Design the clamp that holds down a solar collector's lower edge in a cyclone. A frame has four, so 8,000 are made a year.

- It sits on a rail's flat flange, 4.5 mm thick, which reaches 11 mm downhill and 16 mm uphill of the clamp's one screw.
- The collector begins at the flange's uphill end. Its top face is nominally 39 mm above the flange; all tolerances together move it by up to 1.25 mm either way, and it must never be loose.
- The clamp may cover at most 25 mm of the collector.
- The screw is 5/16 UNC with a 12.7 mm hexagon head, tightened from above to 10 Nm. The clamp mustn't turn with it.
- Wind lifts with up to 2.0 kN at the working load.
- It lives in salt air, beside stainless fasteners.

A collector that may stand 1.25 mm low must still be gripped, so the lip's tip sits at 37.5 mm, 1.5 below nominal. The lip always touches first; the clamp then rocks about 2° on its downhill toe, and the screw sets the grip. The lip's underside slopes 0.5 mm towards its tip, so it lies nearly flat once the clamp has rocked.

The shape is a short Z with a foot 6 mm thick, a web of 5 and a lip of 4 that covers 19 mm of collector. The thinnest section is 3.2 mm, from the shoulder's inside corner to its sloping outer face. With 2.0 kN at the tip, 20 mm away, it sees 2000 × 20/222 = 180 MPa over a length of 130 mm. 6061-T6 yields at 240. The foot beside the hole is the place to watch in a load test.

A 2 mm hook over the flange's edge stops the clamp turning. The web stands 11 mm from the screw's centre, clear of the head and the drill.

Extruding gives the whole profile; sawing, drilling in a jig, tumbling and anodising finish it.

The model, in OpenSCAD:

```openscad
// Collector clamp.

$fn = 96;

HOLE_D = 9;  // clearance for 5/16 UNC
COLLECTOR_T = 80;
CLAMP_BITE = 1.5;  // a clamp's lip meets the collector this far before its sole could seat
EDGE_R = 0.5;
RAIL_H = 47;
RAIL_FRONT = -11;
RAIL_BACK = 16;
RIB_H = 6;
CLAMP_L = 130;
CLAMP_REACH = 35;
SHOULDER_H = 5;
CLAMP_LIP_T = 4;
CLAMP_WEB_T = 5;
CLAMP_FOOT_T = 6;
LIP_DROOP = 0.5;  // the lip lies flat on the collector as the clamp rocks on its toe
CLAMP_H = RIB_H + COLLECTOR_T - CLAMP_BITE + CLAMP_LIP_T - RAIL_H;
CLAMP_WEB = RAIL_BACK - CLAMP_WEB_T;
// hooks over the rail's edge, so that the clamp can't turn
HOOK_Y = RAIL_FRONT - 0.5;
HOOK_T = 2;
HOOK_H = 2;
// [y, z, radius]
CLAMP_SECTION = [
    // hook and sole
    [HOOK_Y - HOOK_T, -HOOK_H, EDGE_R], [HOOK_Y, -HOOK_H, EDGE_R], [HOOK_Y, 0, EDGE_R], [RAIL_BACK, 0, 1],
    // inside of the shoulder, and lip
    [RAIL_BACK, CLAMP_H - CLAMP_LIP_T + LIP_DROOP, EDGE_R], [CLAMP_REACH, CLAMP_H - CLAMP_LIP_T, 1],
    [CLAMP_REACH, CLAMP_H, 1],
    // shoulder, web and foot
    [RAIL_BACK - 1, CLAMP_H, 1], [CLAMP_WEB, CLAMP_H - SHOULDER_H, 1], [CLAMP_WEB, CLAMP_FOOT_T, 1.5],
    [HOOK_Y - HOOK_T, CLAMP_FOOT_T, 2.5]
];
eps = 0.01;

function xy(p) = [p[0], p[1]];

// arc of radius r that rounds corner p, on the way from a to b
function corner_arc(a, p, b, r) =
    let (
        u = (p - a) / norm(p - a),
        v = (b - p) / norm(b - p),
        turn = atan2(cross(u, v), u * v),
        side = sign(turn),
        centre = p - u * r * tan(abs(turn) / 2) + side * r * [-u[1], u[0]],
        start = atan2(u[1], u[0]) - side * 90,
        steps = ceil($fn * abs(turn) / 360)
    )
    [for (i = [0:steps])
        let (angle = start + turn * i / steps)
        centre + r * [cos(angle), sin(angle)]];

// each corner rounded to its own radius
module rounded_polygon(corners) {
    n = len(corners);
    polygon([
        for (i = [0:n - 1])
            each corner_arc(
                xy(corners[(i + n - 1) % n]), xy(corners[i]), xy(corners[(i + 1) % n]), corners[i][2])
    ]);
}

module clamp() {
    rotate([90, 0, 90])
        linear_extrude(height = CLAMP_L, center = true)
            rounded_polygon(CLAMP_SECTION);
}

module hole() {
    translate([0, 0, -eps])
        cylinder(d = HOLE_D, h = CLAMP_FOOT_T + 2 * eps);
}

difference() {
    clamp();
    hole();
}
```
